A dry vacuum pump turns most of 750 W into heat, and this fan must draw room air in through a grille in front of it and throw it outward, where a dome turns it back along the body's fins. It runs at 1,725 rpm on the shaft's end, which is 15.96 across with a flat 6.48 from the axis. Counting forward from the 19.5 mm shoulder it sits against, a groove for a 1 mm circlip begins at 8. The dome leaves room 135 across up to 20 forward; a bearing hub ends 5 behind the shoulder. The pump's body beside it may reach 110 °C. The fan has to come off on site whenever the vanes are changed. Build rate: 3,000 a year.

Ten straight radial paddles, 2.5 thick and 18 high, run out to 124 across. They take air at the middle and throw it off at the rim at 62 mm × 181 rad/s = 11 m/s. An 80 mm disc on the body side carries them.

The hub is 8 long and fills the space between shoulder and circlip. The bore has a flat to match the shaft's, so the fan is driven without a screw and slides off once the circlip is out.

Glass-filled polyamide stands the heat next to the body. Everything lies along one pull, with 1° of draft on all but the short bore, so a plain two-part mould makes it. Walls are near 2.5, save the hub's, which is 3 and grows to 4.5 at the flat, and the paddles', which the draft thins to 1.9 at their free edge. The roots of blades and hub have a radius of 1.2 where the bending is greatest.

The part in CadQuery (millimetres):

```python
"""Fan. It slides on the shaft's flat, between shoulder and circlip."""

from math import radians, sqrt, tan
import cadquery as cq

DRAFT = 1
SLOPE = tan(radians(DRAFT))
FAN_SEAT_D = 16
FAN_FLAT = 6.5
BLADES = 10
FAN_WALL = 2.5
FAN_ROOT_R = 1.2
FAN_DISC_D = 80
FAN_D = 124
FAN_H = 18
FAN_HUB = 8


def paddle_fan(d, height, seat_d, hub_l):
    hub_r = seat_d / 2 + FAN_WALL + 0.5
    blade_l = d / 2 - hub_r - 4
    fan = (
        cq.Workplane("XY")
        .polarArray((d - blade_l) / 2, 0, 360, BLADES)
        .rect(blade_l, FAN_WALL)
        .extrude(height, taper=DRAFT)
    )
    for radius, high in ((FAN_DISC_D / 2, FAN_WALL), (hub_r, hub_l)):
        fan = fan.union(cq.Workplane(obj=cq.Solid.makeCone(radius, radius - SLOPE * high, high)))
    # roots of the blades and the hub, and the rim corners, but not the rim itself
    return (
        fan.edges()
        .filter(lambda edge: 0.1 < edge.Center().z < FAN_WALL + 0.1)
        .filter(lambda edge: not (edge.geomType() == "CIRCLE" and edge.radius() > hub_r))
        .fillet(FAN_ROOT_R)
    )


flat_x = sqrt((FAN_SEAT_D / 2) ** 2 - FAN_FLAT**2)
seat = (
    cq.Workplane("XY")
    .moveTo(-flat_x, FAN_FLAT)
    .threePointArc((0, -FAN_SEAT_D / 2), (flat_x, FAN_FLAT))
    .close()
    .extrude(FAN_HUB)
)

result = paddle_fan(FAN_D, FAN_H, FAN_SEAT_D, FAN_HUB).cut(seat)
```
